For a forestry head built 60 times a year, design the cross-piece that holds the lower part of its sloping back cover. The cover is 4 mm plate and lies on the sloped edges of two side plates, whose inner faces are 314 mm apart. At this line it has four clearance holes for M10 × 16 bolts, 72 and 96 mm each side of the middle. The cover is taken off to reach hoses and electrics, often with cold hands. It gets leaned on and struck by branches, so it should be supported between the side plates as well.

The cover needs four threads and a support across the gap, and one flat strip gives both. It is S355 plate, laser-cut to 314 mm so that it fits between the side plates and is welded to them at its ends. Its upper face lies flush with their sloped edges, so the cover rests on all three.

At 10 mm thick it holds an M10 thread over a full diameter. The 16 mm bolt passes the 4 mm cover and stands 2 mm out below, so every turn of thread is used. The width is 36 mm, which leaves 13 mm beside each hole.

All four holes lie on the centreline. They are drilled and tapped after welding, once the strip can no longer pull out of place.

The model, in FreeCAD:

```python
"""Rear cover strip."""

import FreeCAD as App
import Part
from FreeCAD import Vector

NEAR, FAR = -1, 1
SIDES = (NEAR, FAR)


def holes(d, *places):
    return [Part.makeCylinder(d / 2, STRIP_T, Vector(px, py, 0)) for px, py in places]


SIDE_Y = 157
STRIP_W = 36
STRIP_T = 10
COVER_SCREWS = {45: (105,), 232: (72, 96)}
x = max(COVER_SCREWS)

plate = Part.makeBox(STRIP_W, 2 * SIDE_Y, STRIP_T, Vector(-STRIP_W / 2, -SIDE_Y, 0))
plate = plate.cut(holes(10, *((0, s * y) for y in COVER_SCREWS[x] for s in SIDES)))

result = plate
Part.show(result)
```
